The input shaft of a robot's shoulder reducer is located by one ball bearing, 37 mm outside and 9 mm wide, which lies flush in a cast boss 58 mm across. Something must keep its outer ring in the boss against a thrust of about 400 N. The boss has three M3 threads on a 48 mm circle, one at the top and the others 120° apart. A 25 mm pulley nose turns with the bearing's inner ring, and the pulley's wide flange passes 4.8 mm above the boss. We build 800 robots a year.

Because the ring is flush with the boss, a flat washer with three screws can hold it. I cut it by laser from 1.9 mm DC01 sheet.

The 33 mm hole covers the outer ring by 2 mm all round and leaves 4 mm beside the rotating nose. The outside is 56 mm, just inside the boss, with three 3.4 mm holes on the 48 mm circle.

Height decides the rest. Sheet and low button heads make 1.9 + 1.65 = 3.55 mm, so the pulley clears them by 1.25 mm. Ordinary 3 mm cap heads would reach 4.9 mm and rub.

Each screw takes about 133 N of the thrust, 6.5 mm outside the middle of the 2 mm overlap. Counting 20 mm of sheet beside each screw, the bending stress is about 72 MPa, which this steel stands.

The part in CadQuery (millimetres):

```python
"""J2 retainer."""

import cadquery as cq

SHEET = 1.9
CLEAR = {3: 3.4, 4: 4.5, 5: 5.5, 6: 6.6, 8: 9, 10: 11}
J2_OUTER = 37  # the outside diameter of the 6904 bearing

# it holds the fixed bearing's outer ring
result = (
    cq.Workplane("XY")
    .circle((J2_OUTER + 19) / 2)
    .circle((J2_OUTER - 4) / 2)
    .extrude(SHEET)
    .faces(">Z")
    .workplane(origin=(0, 0, SHEET))
    .polarArray(48 / 2, 90, 360, 3)
    .hole(CLEAR[3])
)
```
